Two 4.5 mm cables meet under the swinging arm of a sewer crawler, one from the front and one from the rear, and their cores must turn up into the arm's sealed room. Design the block that receives them. Its datum is the axis of an 8 mm hole in the arm's flat underside; M2.5 threads lie 9.5 mm to either side of it, and the arm's nearer edge is 14 mm away. Both cables come through bought M8 x 1 glands, 11 mm across flats with 5 mm of thread, in line along the arm. A bought insulating bush, 5 mm inside, 7 mm outside and 3.5 mm long, lines the hole where the cores turn up. With the arm lowered, the deck is 19 mm below the underside. Water stands up to 10 m deep, and 300 pieces are needed each year.

A spanner-size hexagon sets the height. An 11 mm hexagon is 12.7 mm over its corners, so the glands' axis lies 6.6 mm below the arm and the corners just turn free. With 2 mm of metal under the thread the block is 12.6 mm high, which leaves 6.4 mm above the deck. The glands' lower corners reach 0.35 mm further down, and leave 6 mm.

One M8 x 1 thread runs right through the 22 mm length. Each gland fills 5 mm, and the 12 mm between them is the room where the cores turn upward through a 7 mm hole. That hole's mouth is counterbored to 12 mm, 1.15 mm deep, for an O-ring against the arm.

The block is 27 mm wide: the screws pass 4 mm outside the thread, and the side stays within the arm's edge. Their heads are sunk from below. I mill it from aluminium 6061-T6 and hard anodise it, like the arm it bears on.

The model, in CadQuery:

```python
"""Junction. Under the arm: a cable comes in at each end, and the cores turn up into the arm. Z = 0 is its top."""

import cadquery as cq

CORD_DEPTH = 1.15
JUNCTION = (27, 22, 12.6)
JUNCTION_SCREW = 9.5
CLEAR = {2: 2.4, 2.5: 2.9, 3: 3.4, 4: 4.5, 5: 5.5}
CAP_HEAD = {2: 3.8, 2.5: 4.5, 3: 5.5, 4: 7}
WIRE_BUSH = (5, 7, 3.5)  # lines the holes that wires turn through


width, length, height = JUNCTION
block = (
    cq.Workplane("XY", origin=(0, 0, -height))
    .box(width, length, height, centered=(True, True, False))
    .edges("|Z")
    .fillet(4)
    .faces(">Y")
    .workplane(origin=(0, 0, -height / 2 - 0.3))
    .hole(8)
    .faces(">Z")
    .workplane(origin=(0, 0, 0))
    .cboreHole(WIRE_BUSH[1], 12, CORD_DEPTH, height / 2)
    .faces("<Z")
    .workplane(origin=(0, 0, 0))
    .pushPoints([(k * JUNCTION_SCREW, 0) for k in (-1, 1)])
    .cboreHole(CLEAR[2.5], CAP_HEAD[2.5] + 0.5, height - 8)  # For ISO 4762.
)

result = block
```
